A plastic roller disc is bolted to a hub with M5 screws, and plastic creeps under bolt load. This sleeve takes the load in its place.

- Embedded in a glass-filled nylon boss 9.45 thick, which is moulded round it.
- One end stands 0.3 out of the boss. The other stands 2.0 out, through a 7.3 hole in a cover disc.
- An M5 screw passes through. Two sleeves stand end to end between its head, 8.5 across, and an aluminium hub.
- Clamping force: 2.5 kN.
- Side load from drive torque: 49 N, reversing. The sleeve mustn't turn or creep along in the nylon.
- Length sets the wheel's alignment, so it must be held closely.
- 3,600 a year.

The length follows from the stack: 2.0 + 9.45 + 0.3 = 11.75 mm. It has to be accurate, and 3,600 a year suits bar work, so the sleeve is turned from C360 brass, which cuts cleanly and takes a knurl.

The outside is 7 mm, to pass the cover's 7.3 mm hole with room all round, and the bore is 5.3 mm for the M5 screw. That leaves a wall of 0.85 mm. With the 0.2 mm edge chamfers, the end face is a ring from 5.3 to 6.6 mm, or 12 mm², so 2.5 kN presses on it with about 206 MPa. Half-hard brass bar bears that.

A plain cylinder could slide in the nylon. A collar 8 mm across and 3 mm long at mid-length gives the plastic a shoulder on both sides, and its knurl stops rotation. The collar is the bar's own diameter, so only the two ends are turned down. Both ends are the same, so the sleeve can't go into the mould the wrong way round.

The part in FreeCAD (millimetres):

```python
"""Wheel sleeve."""

import FreeCAD as App
import Part
from FreeCAD import Vector

ROWS = (177, 196.5)
CARRIER_T = 3.5
RECESS_DEEP = 1.8
SLEEVE_D = 7
SLEEVE_BORE = 5.3
SLEEVE_EDGE = 0.2
SLEEVE_COLLAR = (8, 3)  # knurled; it locks the sleeve in the nylon both ways
SLEEVE_PROUD = 0.3  # both ends stand out of the nylon by more than it scatters: the screws, at 2.5 N m, clamp metal only, head on sleeve on sleeve on hub
SPACER_H = (ROWS[1] - ROWS[0]) / 2 - SLEEVE_PROUD
SLEEVE_OUT = CARRIER_T - RECESS_DEEP + SLEEVE_PROUD  # out of the boss: through the cover disc, 1.7 thick here, and 0.3 beyond it
SLEEVE_L = SLEEVE_OUT + SPACER_H + SLEEVE_PROUD


def sleeve_outside():
    outside = Part.makeCylinder(SLEEVE_D / 2, SLEEVE_L)
    rims = [e for e in outside.Edges if isinstance(e.Curve, Part.Circle)]
    outside = outside.makeChamfer(SLEEVE_EDGE, rims)
    collar = Part.makeCylinder(
        SLEEVE_COLLAR[0] / 2,
        SLEEVE_COLLAR[1],
        Vector(0, 0, (SLEEVE_L - SLEEVE_COLLAR[1]) / 2),
    )
    return outside.fuse(collar).removeSplitter()


sleeve = sleeve_outside().cut(Part.makeCylinder(SLEEVE_BORE / 2, SLEEVE_L))

result = sleeve
Part.show(result)
```
